Design the cross frame at station 453 of a survey drone's body. The aircraft lands by parachute on pads, and the two main ones push up under this frame at offsets ±80.5, with an estimated 1.2 kN each.

Millimetres from the centreline and the chord plane:
- skins at +50 and -45 in the centre, +34 and -30 at offset 80, +20 and -15 at offset 177
- lengthwise walls, 2 thick, at ±80.5, directly over the pads
- ribs, 2 thick, from ±177 to ±179
- a hatch ledge under the top skin, within ±78, reaching 1.0 below it
- a floor, 2 thick, arriving from behind at height -24, with a tab 16 wide
- power leads passing at +51 and +55, and a signal lead at -42, all at height -15; a camera lead at -24, height 14; servo leads at ±122, height -11

60 are needed a year.

The pads push where this frame crosses the walls, so the joint there matters most. The frame is slotted from below up to height 6. That leaves the wall whole along the belly, where the push arrives, and the frame whole above it, where it carries across the body. Both are bonded with epoxy.

It is 2 mm birch plywood, laser-cut. Three windows on each side pass the leads and save weight. They stop 7 mm or more short of the wall's slot, so an upright strip stands on each side of it, and an 8 mm post stays in the centre.

The top edge steps down by 1.0 mm between offsets ±78 to clear the hatch ledge. Tenons 6 mm high enter the ribs, and a 16.2 x 2.2 mm mortise takes the floor's tab.

The part in OpenSCAD (millimetres):

```openscad
/* Main bulkhead, drawn lying flat: x is the offset from the centreline, y the height over the chord plane, and z runs aft from station 453. */

$fn = 96;

ROOT = 179;  // wing seam
TIP = 861;   // winglet seam
TAIL = 749;  // end of the tail cone
TAIL_R = 24.6;  // inside the tail cone
LEADING = [[0, 1], [35, 9], [58, 27], [81, 68], [105, 127], [128, 173], [151, 201], [ROOT, 221], [215, 240.5], [260, 264.5], [TIP, 585]];  // offset, station
TRAILING = [[0, 704], [20, 696], [38, 679], [57, 661], [88, 639], [130, 622], [ROOT, 616], [256, 619], [348, 630], [415, 644], [480, 662], [560, 684.5], [TIP, 771]];
CROWN = [[0, 61], [40, 59], [71, 53], [105, 43], [140, 34], [ROOT, 28], [260, 23], [415, 18.5], [600, 15.3], [TIP, 11.3]];  // offset, greatest height
KEEL = [[0, 46], [40, 44.5], [71, 39], [105, 30], [140, 23], [ROOT, 18.5], [260, 14.5], [415, 11.3], [600, 9.2], [TIP, 6.8]];  // offset, greatest depth
SPINE = [[250, 10, 60], [350, 30, 70], [440, 37, 74], [520, 36, 73], [600, 31, 66], [640, 27.8, 59], [661, 26.4, 50], [682, 25.3, 37.5], [703, 24.7, 27.6],
         [718, TAIL_R, 24.9], [730, TAIL_R, TAIL_R], [TAIL, TAIL_R, TAIL_R], [800, TAIL_R, TAIL_R]];  // station, height and half width of the ridge that becomes the tail cone
CHORD_SHARES = [0, 0.0125, 0.05, 0.1, 0.2, 0.3, 0.4, 0.5, 0.6, 0.7, 0.8, 0.9, 1];
BODY_FOIL = [[0, 0.28, 0.54, 0.73, 0.93, 1, 0.99, 0.93, 0.83, 0.68, 0.49, 0.26, 0], [0, 0.28, 0.54, 0.73, 0.93, 1, 1, 0.98, 0.93, 0.83, 0.64, 0.36, 0]];  // upper, lower
ROOT_FOIL = [[0, 0.25, 0.52, 0.72, 0.94, 1, 0.95, 0.82, 0.65, 0.47, 0.31, 0.155, 0], [0, 0.3, 0.57, 0.75, 0.93, 1, 0.99, 0.92, 0.78, 0.6, 0.4, 0.2, 0]];
EDGE_ROUND = 0.5;  // half thickness inside the trailing edge
BODY_SKIN = 0.9;
BOND = 0.1;  // glue line
RIM = 0.075;  // half the glue line between an upper and a lower skin
REAR_HATCH_W = 142;
LEDGE_LAP = 7;
LEDGE_DROP = BOND + BODY_SKIN;
SHEET = 2;
FIT = 0.2;
RIB_FACE = ROOT - SHEET;  // the inside of a body rib
WALL_X = 80.5;
MAIN_S = 453;
HALVING_Z = 6;  // where slotted frames meet
FLOOR_Z = -24;
TAB_L = 16;
TENON_Z = -8;
TENON_H = 6;
UP = 1;
DOWN = -1;
SIDES = [1, -1];
SPLINE_STEPS = 8;  // facets between two points of an outline

// Solves a tridiagonal system from row i on.
function solve(low, diag, high, rest, i, pivot, r) =
    i == len(diag) - 1 ? [r / pivot] :
    let (share = low[i + 1] / pivot,
         after = solve(low, diag, high, rest, i + 1, diag[i + 1] - share * high[i], rest[i + 1] - share * r))
    concat([(r - high[i] * after[0]) / pivot], after);

// The cubic spline through [u, value] rows, as [u, value, bend] rows; natural unless the slopes at its ends are given.
function fair(table, ends = undef) =
    let (n = len(table) - 1,
         free = is_undef(ends),
         zero = 0 * table[0][1],
         h = [for (i = [0:n - 1]) table[i + 1][0] - table[i][0]],
         slope = [for (i = [0:n - 1]) (table[i + 1][1] - table[i][1]) / h[i]],
         low = [0, for (i = [1:n - 1]) h[i - 1], free ? 0 : h[n - 1]],
         diag = [free ? 1 : 2 * h[0], for (i = [1:n - 1]) 2 * (h[i - 1] + h[i]), free ? 1 : 2 * h[n - 1]],
         high = [free ? 0 : h[0], for (i = [1:n - 1]) h[i], 0],
         rest = [free ? zero : 6 * (slope[0] - ends[0]),
                 for (i = [1:n - 1]) 6 * (slope[i] - slope[i - 1]),
                 free ? zero : 6 * (ends[1] - slope[n - 1])],
         bend = solve(low, diag, high, rest, 0, diag[0], rest[0]))
    [for (i = [0:n]) [table[i][0], table[i][1], bend[i]]];

// The value of a fair curve at t.
function at(curve, t) =
    let (below = len([for (row = curve) if (row[0] <= t) 1]),
         i = min(max(below - 1, 0), len(curve) - 2),
         a = curve[i],
         b = curve[i + 1],
         h = b[0] - a[0],
         d = t - a[0],
         start = (b[1] - a[1]) / h - h * (2 * a[2] + b[2]) / 6,
         jerk = (b[2] - a[2]) / h)
    a[1] + d * (start + d * (a[2] / 2 + d * jerk / 6));

function both_sides(table) =
    fair([for (i = [len(table) - 1:-1:1]) [-table[i][0], table[i][1]], each table]);

function column(table, k) = fair([for (row = table) [row[0], row[k]]]);

function foil(shares) =
    fair([for (i = [0:len(shares) - 1]) [sqrt(CHORD_SHARES[i]), shares[i]]]);

function ease(t) = pow(sin(90 * min(max(t, 0), 1)), 2);

function spaced(a, b, count) = [for (k = [0:count]) a + (b - a) * k / count];

// Steps that close up at both ends, where a section turns fastest.
function crowded(a, b, count) = [for (k = [0:count]) a + (b - a) * ease(k / count)];

// The slope at the first of four [u, value] rows, of the cubic through them.
function end_slope(p) =
    let (a = (p[1][1] - p[0][1]) / (p[1][0] - p[0][0]),
         b = (p[2][1] - p[1][1]) / (p[2][0] - p[1][0]),
         c = (p[3][1] - p[2][1]) / (p[3][0] - p[2][0]),
         d = (b - a) / (p[2][0] - p[0][0]),
         e = (c - b) / (p[3][0] - p[1][0]),
         f = (e - d) / (p[3][0] - p[0][0]))
    a + (p[0][0] - p[1][0]) * (d + (p[0][0] - p[2][0]) * f);

function run_length(points, i) =
    i == 0 ? 0 : run_length(points, i - 1) + norm(points[i] - points[i - 1]);

// A smooth line through the points, spaced by the length of its chords.
function spline(points) =
    let (n = len(points) - 1,
         table = [for (i = [0:n]) [run_length(points, i), points[i]]],
         ends = [end_slope([for (i = [0:3]) table[i]]), end_slope([for (i = [0:3]) table[n - i]])],
         curve = fair(table, ends))
    [for (i = [0:n - 1])
        for (k = [0:SPLINE_STEPS - 1])
            at(curve, table[i][0] + (table[i + 1][0] - table[i][0]) * k / SPLINE_STEPS),
     points[n]];

function reversed(list) = [for (i = [len(list) - 1:-1:0]) list[i]];

leading = both_sides(LEADING);
trailing = both_sides(TRAILING);
crown = both_sides(CROWN);
keel = both_sides(KEEL);
body_foil = [for (shares = BODY_FOIL) foil(shares)];
root_foil = [for (shares = ROOT_FOIL) foil(shares)];
spine_height = column(SPINE, 1);
spine_width = column(SPINE, 2);

// How far the forming tool of the upper or lower skin stands from its parting plane.
function height(x, s, face) =
    let (front = at(leading, x),
         back = at(trailing, x),
         share = (s - front) / (back - front),
         full = 1 - ease(abs(x) / (ROOT + 40)),
         k = face == UP ? 0 : 1,
         shape = full * at(body_foil[k], sqrt(share)) + (1 - full) * at(root_foil[k], sqrt(share)),
         wing = at(face == UP ? crown : keel, x) * shape + EDGE_ROUND * share,
         high = at(spine_height, s),
         wide = at(spine_width, s),
         oval = sqrt(max(1 - pow(x / wide, 2), 0)),
         spine = oval > 0 ? high * (0.95 * pow(oval, pow(wide / high, 1.7)) + 0.05 * oval) : 0)
    pow(pow(wing, 5) + pow(spine, 5), 0.2);

function normal(x, s, face) =
    let (step = 1e-5,
         across = height(x + step, s, face) - height(x - step, s, face),
         along = height(x, s + step, face) - height(x, s - step, face),
         n = [-across, along, face * 2 * step])
    n / norm(n);

// The height of the inside of a skin, or of a layer that lies further out by grow.
function skin_z(x, s, face, grow = 0) =
    face * (height(x, s, face) + RIM + grow / abs(normal(x, s, face)[2]));

// How far a plate that stands across the body may reach toward a skin.
function room(station, x, face) =
    face * min([for (t = [-SHEET / 2, SHEET / 2]) face * skin_z(x, station + t, face, -BOND)]);

// The outline of a plate between the two skins. relief: [from, to, depth] of a step in its top, for a ledge.
module between_skins(station, first, last, relief) {
    places = crowded(first, last, 24);
    top = [for (x = places) [x, room(station, x, UP)]];
    bottom = [for (x = places) [x, room(station, x, DOWN)]];
    a = relief[0];
    b = relief[1];
    step = [for (x = spaced(a, b, 12)) [x, room(station, x, UP) - relief[2] / abs(normal(x, station, UP)[2])]];
    difference() {
        polygon(concat(spline(top), reversed(spline(bottom))));
        polygon(concat(spline(step), [[b, 100], [a, 100]]));
    }
}

// Lightening holes and cable ways. places: [middle, length, lowest, highest]
module windows(places) {
    for (p = places) {
        length = p[1];
        high = p[3] - p[2];
        r = min(length, high, 20) * 0.45;
        translate([p[0], (p[2] + p[3]) / 2])
            offset(r = r)
                square([length - 2 * r, high - 2 * r], center = true);
    }
}

// A slot from the top or the bottom edge, for the frame that crosses.
module halving(places, width, face, level = HALVING_Z) {
    for (x = places)
        translate([x, level + face * 50])
            square([width + FIT, 100], center = true);
}

module mortises(places, level) {
    for (x = places)
        translate([x, level])
            square([TAB_L + FIT, SHEET + FIT], center = true);
}

// From rib to rib, slotted over the bay walls, with a tenon into each rib.
module bulkhead_outline(station, holes, relief) {
    half = RIB_FACE - BOND;
    difference() {
        union() {
            difference() {
                between_skins(station, -half, half, relief);
                for (side = SIDES)
                    windows([for (p = holes) [side * p[0], p[1], p[2], p[3]]]);
            }
            for (side = SIDES)
                translate([side * half, TENON_Z])
                    square([2 * SHEET, TENON_H], center = true);
        }
        halving([-WALL_X, WALL_X], SHEET, DOWN);
    }
}

reach = REAR_HATCH_W / 2 + LEDGE_LAP;

linear_extrude(height = SHEET, center = true)
    difference() {
        bulkhead_outline(MAIN_S, [[44, 56, -21, -9], [37, 66, -3, 28], [122, 60, -16, 14]], [-reach, reach, LEDGE_DROP]);
        mortises([0], FLOOR_Z);
    }
```
